You have the most heavily loaded loose gear in a micro servo. It carries 39 mN m at stall, reverses often and takes the shock of hard landings. Top speed is 360 rpm, in grease.

It turns on a fixed 1 mm hardened pin, on top of another gear; call that contact height zero. The case stops it at 3.05. Above 1.15 it stands in a bore that narrows from 3.2 to 3.17 mm and is open towards the output gear.

Both mates lie on one axis, 4.2 mm away, with 20° pressure angles. The driver has 15 teeth of module 0.15, shifted out by 0.35 modules, from -0.2 to 1.15. The output gear has 30 teeth of module 0.2, shifted in by 0.35, from 1.15 to 2.95.

Hobs here stop at module 0.3, and bores under 3 mm can't be ground. We need 30,000 a year.

Two modules meet in this gear. At 4.2 mm centres the driver asks for a 41-tooth wheel of module 0.15, and the output gear for a 12-tooth pinion of module 0.2. The pinion's tips measure 2.94 mm, which clears the case's bore.

The pinion's teeth carry at most 39 / 1.2 = 32 N at stall. Over 1.75 mm of shared face, with a form factor of 0.3, that bends them with about 310 MPa. Their flanks are pressed hard as well, so I choose 16MnCr5, case-hardened to 58 HRC over a tough core. It is moulded from powder in one piece, since we can't hob these modules, and the 1.01 mm bore is reamed before hardening.

The wheel is 0.95 mm thick and the pinion 1.95 mm long, which leaves 0.15 mm of end play. A ring 0.5 mm deep is cored out of the wheel's underside. It brings the web to 0.45 mm, nearer the rim's 0.55, so that the gear sinters evenly.

CAD program (FreeCAD, mm):

```python
"""Gear 4."""

import FreeCAD as App
import Part
from FreeCAD import Vector
from math import acos, asin, cos, hypot, pi, radians, sin, sqrt, tan

DRAFT = 0.5
MODULE, OUTPUT_MODULE, PRESSURE_ANGLE = 0.15, 0.2, 20
SHIFT, BACKLASH = 0.35, 0.01  # pinions are shifted out and wheels in; each is thinned by BACKLASH
ROOT_FILLET = 0.38  # times the module
WHEEL_TEETH = {1: 34, 2: 42, 3: 41, 4: 41}
PINION_TEETH = {1: 12, 2: 15, 3: 15, 4: 12}
PINION_MODULE = {1: MODULE, 2: MODULE, 3: MODULE, 4: OUTPUT_MODULE}
WHEEL_FACE = {1: 0.5, 2: 0.5, 3: 0.65, 4: 0.95}
PINION_FACE = {1: 0.85, 2: 1.05, 3: 1.35, 4: 1.95}
WEB = {3: 0.4, 4: 0.45, "output": 0.6}  # the thick wheels are cored out from below, between hub and rim
WHEEL_HUB_D, WHEEL_RIM, RECESS_R = 2.2, 0.55, 0.1
RUN = 0.01
LEAD_IN = 0.1
GEAR_LEAD_IN = 0.15
PIN_A_D = 0.8
PIN_B_D = 1
STEM_D = 1.2
GEAR_BORE = {1: PIN_A_D + RUN, 2: PIN_B_D + RUN, 3: STEM_D + RUN, 4: PIN_B_D + RUN}


def tip_d(module, teeth, shift):
    return module * (teeth + 2 + 2 * shift)


def gear_outline(module, teeth, shift, z=0.0):
    """Involute teeth, the first on +x. Under the base circle the flank runs radially into the root's fillet."""
    alpha = radians(PRESSURE_ANGLE)
    base_r = module * teeth / 2 * cos(alpha)
    tip_r = tip_d(module, teeth, shift) / 2
    root_r = module * (teeth - 2.5 + 2 * shift) / 2
    foot_r = max(base_r, root_r)
    start, end = (sqrt(r**2 - base_r**2) for r in (foot_r, tip_r))
    flank = [hypot(base_r, start + (end - start) * k / 4) for k in range(5)]
    fillet_r = min(ROOT_FILLET * module, (base_r**2 - root_r**2) / (2 * root_r))
    blend_r, blend_angle = sqrt(root_r * (root_r + 2 * fillet_r)), asin(fillet_r / (root_r + fillet_r))

    def point(r, tooth, side, further=0.0):
        roll = acos(min(base_r / r, 1))
        half = (pi / 2 + 2 * shift * tan(alpha) - BACKLASH / module) / teeth + tan(alpha) - alpha - tan(roll) + roll
        angle = 2 * pi * tooth / teeth + side * (half + further)
        return Vector(r * cos(angle), r * sin(angle), 0)

    def tooth_side(tooth, side):
        """The edges of one side of a tooth, from the root to the tip."""
        root, blend = point(root_r, tooth, side, blend_angle), point(blend_r, tooth, side)
        centre = root * ((root_r + fillet_r) / root_r)
        towards = ((blend + root) * 0.5 - centre).normalize()
        edges = [Part.Arc(root, centre + towards * fillet_r, blend).toShape()]
        if foot_r - blend_r > 1e-6:
            edges.append(Part.LineSegment(blend, point(foot_r, tooth, side)).toShape())
        for part in (flank[:3], flank[2:]):
            edges.append(Part.Arc(*(point(r, tooth, side) for r in part)).toShape())
        return edges

    edges = []
    for tooth in range(teeth):
        edges += tooth_side(tooth, -1)
        edges.append(Part.Arc(*(point(tip_r, tooth, side) for side in (-1, 0, 1))).toShape())
        edges += reversed(tooth_side(tooth, 1))
        edges.append(Part.Arc(
            point(root_r, tooth, 1, blend_angle),
            point(root_r, tooth + 0.5, 0),
            point(root_r, tooth + 1, -1, blend_angle),
        ).toShape())
    outline = Part.Face(Part.Wire(edges))
    return outline.translated(Vector(0, 0, z))


def revolved(points):
    """The ring whose section has these (radius, height) corners."""
    corners = [Vector(r, 0, z) for r, z in points]
    section = Part.Face(Part.makePolygon(corners + corners[:1]))
    return section.revolve(Vector(0, 0, 0), Vector(0, 0, 1), 360)


def tooth_lead_in(tip, z, way, size=LEAD_IN):
    """The ring that chamfers teeth which end at height z and run up (1) or down (-1) from it."""
    return revolved([(tip / 2 - size, z), (tip / 2 + size, z), (tip / 2 + size, z + 2 * size * way)])


def recess(module, teeth, depth):
    """The drafted ring that cores out a wheel whose underside lies on z = 0."""
    inner, outer, draft = WHEEL_HUB_D / 2, module * (teeth - 2.5 - 2 * SHIFT) / 2 - WHEEL_RIM, depth * tan(radians(DRAFT))
    ring = revolved([(inner, 0), (outer, 0), (outer - draft, depth), (inner + draft, depth)])
    return ring.makeFillet(RECESS_R, [e for e in ring.Edges if e.CenterOfMass.z > depth - 1e-4])


k = 4

height = WHEEL_FACE[k] + PINION_FACE[k]

wheel = gear_outline(MODULE, WHEEL_TEETH[k], -SHIFT).extrude(Vector(0, 0, WHEEL_FACE[k]))
wheel = wheel.cut(tooth_lead_in(tip_d(MODULE, WHEEL_TEETH[k], -SHIFT), 0, 1))
if k in WEB:
    wheel = wheel.cut(recess(MODULE, WHEEL_TEETH[k], WHEEL_FACE[k] - WEB[k]))

pinion = gear_outline(PINION_MODULE[k], PINION_TEETH[k], SHIFT, WHEEL_FACE[k]).extrude(Vector(0, 0, PINION_FACE[k]))
pinion = pinion.cut(tooth_lead_in(tip_d(PINION_MODULE[k], PINION_TEETH[k], SHIFT), height, -1))

gear = wheel.fuse(pinion)
bore_r = GEAR_BORE[k] / 2
gear = gear.cut(Part.makeCylinder(bore_r, height))
gear = gear.cut(Part.makeCone(bore_r, bore_r + GEAR_LEAD_IN, GEAR_LEAD_IN, Vector(0, 0, height - GEAR_LEAD_IN)))

result = gear
Part.show(result)
```
